Each rotor of a heavy drone is driven through a right-angle bevel pair. This is the driving member; the year's need is 120.

Distances run along its axis from the point where both axes cross.

- Mate: a spiral bevel wheel of 57 teeth, module 3 at the outer end, 24 mm face, 25° right-hand spiral, 20° pressure angle. It must turn at 16/57 of the input speed.
- Bearings: two tapered rollers of 25 mm bore with a spacer between, from 90 to 148 mm. A 0.5 mm shim ahead of them sets the mesh.
- Input: a coupling hub, 31 mm long, starts at 148 mm. It has an internal spline of module 1 with 22 teeth, and is held by an M8 end screw.
- Duty: 72 N m at 5,978 rpm for take-off, in jetted oil.

Sixteen teeth give the ratio, and they leave a small gear: at its inner end the tooth roots lie on about 31 mm. A 25 mm shaft through it would leave 3 mm of metal under the teeth, so gear and shaft are one piece, 115 mm long.

It is turned from 16MnCr5, then the spline is hobbed and the bevel teeth are milled. Case-hardening to 0.6 mm gives hard flanks on a tough core. The teeth are superfinished, and the bearing seat is ground to 25.01 mm for a light press fit.

A profile shift of 0.35 thickens the pinion's teeth, which are the weaker of the pair. At the mean radius of 20.8 mm the tooth force is 72 / 0.0208 = 3.5 kN.

The thinnest section is the 19.3 mm neck beside the spline. With the drilled end for the M8 screw it sees 72,000 / 1,390 = 52 MPa in torsion.

CAD program (FreeCAD, mm):

```python
"""Pinion."""

import math

import FreeCAD as App
import Part
from FreeCAD import Vector

PRESS = 0.02
ORIGIN, Z_AXIS = Vector(0, 0, 0), Vector(0, 0, 1)


def sin(degrees):
    return math.sin(math.radians(degrees))


def cos(degrees):
    return math.cos(math.radians(degrees))


def tan(degrees):
    return math.tan(math.radians(degrees))


def polar(r, angle):
    return (r * cos(angle), r * sin(angle))


def turned(outside):
    """The solid inside an outline of (radius, z), about z."""
    low, high = outside[0][1], outside[-1][1]
    points = [Vector(r, 0, z) for r, z in [(0, low), *outside, (0, high), (0, low)]]
    return Part.Face(Part.makePolygon(points)).revolve(ORIGIN, Z_AXIS, 360)


def half_tooth(module, teeth, r, shift=0, backlash=0, pressure=20):
    """Half the angle, in radians, that an involute tooth takes at the radius r."""
    involute = lambda a: math.tan(a) - a
    pitch_r = module * teeth / 2
    thick = module * (math.pi / 2 + 2 * shift * tan(20)) - backlash
    return thick / 2 / pitch_r + involute(math.radians(pressure)) - involute(math.acos(min(1, pitch_r * cos(pressure) / r)))


def toothed(module, teeth, backlash, root=1.25, tip=1.0, count=3):
    """The outline of a spline, with a tooth toward +x."""
    radii = [module * (teeth / 2 - root + (root + tip) * k / (count - 1)) for k in range(count)]
    flank = [(r, math.degrees(half_tooth(module, teeth, r, 0, backlash))) for r in radii]
    return [polar(r, 360 * k / teeth + a) for k in range(teeth) for r, a in [(r, -a) for r, a in flank] + flank[::-1]]


SPLINE_PLAY = 0.04


class Spline:
    """An involute spline, hobbed on the shaft."""

    def __init__(self, module, teeth):
        self.module, self.teeth = module, teeth
        self.d, self.neck = module * (teeth + 2), round(module * (teeth - 2.5) - 0.2, 1)

    def gaps(self, z0, z1):
        points = [Vector(x, y, z0) for x, y in toothed(self.module, self.teeth, SPLINE_PLAY, tip=1.05)]
        core = Part.Face(Part.makePolygon(points + points[:1])).extrude(Vector(0, 0, z1 - z0))
        return Part.makeCylinder(self.d / 2 + 0.2, z1 - z0, Vector(0, 0, z0)).cut(core)


class Bevel:
    """A spiral bevel gear on a right angle: its apex is the origin, its body lies below, and in mid face a gap points to +x. Its mate has the other hand."""

    def __init__(self, module, teeth, mate, face, spiral, pressure, shift=0.0, backlash=0.12):
        self.module, self.teeth, self.spiral, self.pressure, self.shift, self.backlash = module, teeth, spiral, pressure, shift, backlash
        self.angle, self.cone = math.degrees(math.atan2(teeth, mate)), module * math.hypot(teeth, mate) / 2
        self.tip, self.root, self.toe = module * (1 + shift), -module * (1.3 - shift), 1 - face / self.cone

    def point(self, along, height, side=0):
        """A point so far along the pitch line from the apex, above it and beside it."""
        return Vector(along * sin(self.angle) + height * cos(self.angle), side, height * sin(self.angle) - along * cos(self.angle))

    def corner(self, share, height):
        """(radius, z) on the blank, at a share of the cone's length and a height as at the heel."""
        p = self.point(self.cone * share, height * share)
        return (p.x, p.z)

    def flank(self, count):
        """One side of a gap at the heel, from root to tip, as (side, height) square to the pitch line."""
        teeth, points = self.teeth / cos(self.angle), []
        pitch_r = self.module * teeth / 2
        for k in range(count):
            height = self.root + (self.tip + 0.4 - self.root) * k / (count - 1)
            turn = (math.pi / teeth - half_tooth(self.module, teeth, pitch_r + height, self.shift, self.backlash, self.pressure)) / cos(self.angle)
            r, z = self.corner(1, height)
            x, y = r * math.cos(turn), r * math.sin(turn)
            share = self.cone / (x * sin(self.angle) - z * cos(self.angle))
            points.append((y * share, (x * cos(self.angle) + z * sin(self.angle)) * share))
        return points

    def twist(self, share):
        """How far the teeth have wound round the axis, in degrees, at a share of the cone's length."""
        return math.degrees(tan(self.spiral) / sin(self.angle) * math.log(2 * share / (1 + self.toe)))

    def gaps(self):
        flank = self.flank(9)
        sections = []
        for k in range(5):
            share = 1.03 - (1.07 - self.toe) * k / 4
            sides = [[self.point(self.cone * share, h * share, way * w * share) for w, h in flank] for way in (1, -1)]
            ridge = self.point(self.cone * share, (self.tip + 1.5) * share)
            curves = []
            for side in sides:
                curve = Part.BSplineCurve()
                curve.interpolate(side)
                curves.append(curve.toShape())
            section = Part.Wire([
                curves[0],
                Part.makeLine(sides[0][-1], ridge),
                Part.makeLine(ridge, sides[1][-1]),
                curves[1],
                Part.makeLine(sides[1][0], sides[0][0])])
            sections.append(section.rotated(ORIGIN, Z_AXIS, self.twist(share)))
        gap = Part.makeLoft(sections, True, False, False, 8)
        return [gap.rotated(ORIGIN, Z_AXIS, 360 * k / self.teeth) for k in range(self.teeth)]


YOKE_SPLINE = Spline(1, 22)
PINION = Bevel(3, 16, 57, 24, 25, 20, 0.35)
JOURNAL = 25
TAPER_W = 22
SPACER_L = 14
PAIR_L = 2 * TAPER_W + SPACER_L
SEAT = JOURNAL + PRESS / 2
SHIM = 0.5  # DIN 988 rings, chosen from 0.1 to 1: one behind each bevel gear sets its mounting distance, and one at a shaft's other bearing its preload or float
PINION_FOOT = -89.5
END_NECK, END_L = 10, 29
LEAD = 0.5  # on each edge that a mate slides over

TIP_END = PAIR_L + SHIM - PINION_FOOT
PINION_BACK = PINION.corner(1, -7)
FOOT, NECK = -TIP_END - END_L, -TIP_END - END_NECK

pinion = turned([
    (YOKE_SPLINE.d / 2 - LEAD, FOOT),
    (YOKE_SPLINE.d / 2, FOOT + LEAD),
    (YOKE_SPLINE.d / 2, NECK),
    (YOKE_SPLINE.neck / 2, NECK),
    (YOKE_SPLINE.neck / 2, -TIP_END + 0.5),
    (SEAT / 2 - LEAD, -TIP_END + 0.5),
    (SEAT / 2, -TIP_END + 0.5 + LEAD),
    (SEAT / 2, PINION_FOOT),
    (PINION_BACK[0] - LEAD, PINION_FOOT),
    (PINION_BACK[0], PINION_FOOT + LEAD),
    PINION_BACK,
    PINION.corner(1, PINION.tip),
    PINION.corner(PINION.toe, PINION.tip)])
pinion = pinion.cut(YOKE_SPLINE.gaps(FOOT - 1, NECK + 1))

# The thread in the foot, and its core
TAP, PITCH = 8, 1.25
TAP_L = 2 * TAP + 2
CORE = round(TAP - PITCH + 0.01, 1)
mouth = Vector(0, 0, FOOT - 0.5)
pinion = pinion.cut(Part.makeCylinder(TAP / 2, TAP_L + 0.5, mouth))
pinion = pinion.cut(Part.makeCylinder(CORE / 2, TAP_L + 3 * PITCH + 0.5, mouth))

pinion = pinion.cut(PINION.gaps())

result = pinion.removeSplitter()
Part.show(result)
```
